- Function: holds a robot's emergency stop button sunk in the lid, so that nothing stands above the lid, yet a palm can strike it.
- Datum: the lid's top face, on the button's axis.
- Lid: 1.5 mm sheet with an 88 mm hole. Four M3 studs hang from it on a 100 mm circle, at 45° to the robot's length, and end 8 mm below the datum.
- Button: 40 mm head, its top 20.6 mm above its seat and level with the datum; 16 mm threaded barrel; a lug 1.5 mm wide reaches 9.6 mm from the axis and takes the twist of release. Its nut is 19 mm across flats.
- A 7 mm hexagon pillar stands under the lid, 52 mm to one side of the axis.
- The opening must be at least 80 mm wide, with a yellow background to ISO 13850.
- Blow: 200 N downward.
- 200 a year, used indoors.

A dished cup with a lip, ears and a keyway would need a mould; at 200 a year I print it in PA12 powder and dye it yellow.

The seat lies 20.6 mm down, which brings the button's head level with the lid. The cup widens from 54 mm at its flat floor to 84 mm at the mouth, so a palm follows the head down. A thin lip, 87.4 mm across, lines the lid's cut edge. Below it a 91 mm flange bears on the lid's underside and clears the pillar's corners by about 2.5 mm.

Only four ears, 12 mm wide and 3 mm thick, reach out to the studs. The blow pulls 50 N on each. The stud is 4.5 mm beyond the flange's rim, so the ear bends at about 12.5 MPa (225 N·mm on 18 mm³), which PA12 bears.

The floor is 3 mm thick with a 16.4 mm hole. A 2 mm keyway stops the button from turning when it is released.

CAD program (CadQuery, mm):

```python
"""Stop well. The lip's top lies on z = 0, level with the lid."""

from math import sqrt
import cadquery as cq

SIDES = (-1, 1)
SHEET = 1.5
CLEAR = {2: 2.3, 2.5: 2.8, 3: 3.4, 4: 4.5}
LEAD_IN = 0.4
STOP_HEAD = (40, 20.6)
STOP_HOLE = 16.4
STOP_KEYWAY = (2, 10)
STOP_MOUTH, STOP_FLOOR, STOP_WALL, STOP_FILLET = 84, 60, 3, 5
STOP_LIP = 87.4
STOP_FLANGE = 91
STOP_PCD, STOP_LUG = 100, 12
STOP_STUDS = [(i * STOP_PCD / sqrt(8), j * STOP_PCD / sqrt(8)) for i in SIDES for j in SIDES]


def profile(*points):
    """A closed outline of (radius, z) points, ready to revolve about z."""
    return cq.Workplane("XZ").polyline(points).close()


mouth, floor, lip, rim, depth = STOP_MOUTH / 2, STOP_FLOOR / 2, STOP_LIP / 2, STOP_FLANGE / 2, STOP_HEAD[1]
under, bottom = -SHEET - STOP_WALL, -depth - STOP_WALL

well = profile(
    (0, 0),
    (lip - LEAD_IN, 0),
    (lip, -LEAD_IN),
    (lip, -SHEET),
    (rim, -SHEET),
    (rim, under),
    (rim - STOP_WALL, under),
    (floor + STOP_WALL / 2, bottom),
    (0, bottom),
).revolve(360, (0, 0, 0), (0, 1, 0))

lugs = cq.Workplane("XY", origin=(0, 0, under))
for angle in (45, 135):
    well = well.union(lugs.slot2D(STOP_PCD + STOP_LUG, STOP_LUG, angle).extrude(STOP_WALL, combine=False))
well = well.cut(lugs.pushPoints(STOP_STUDS).circle(CLEAR[3] / 2).extrude(STOP_WALL, combine=False))

pocket = (
    profile((0, 0), (0, -depth), (floor, -depth), (mouth, 0))
    .revolve(360, (0, 0, 0), (0, 1, 0))
    .faces("<Z")
    .edges()
    .fillet(STOP_FILLET)
)
hole = cq.Workplane("XY").circle(STOP_HOLE / 2).extrude(bottom)
keyway = cq.Workplane("XY").center(0, STOP_KEYWAY[1] / 2).rect(*STOP_KEYWAY).extrude(bottom)

result = well.cut(pocket).cut(hole.union(keyway))
```
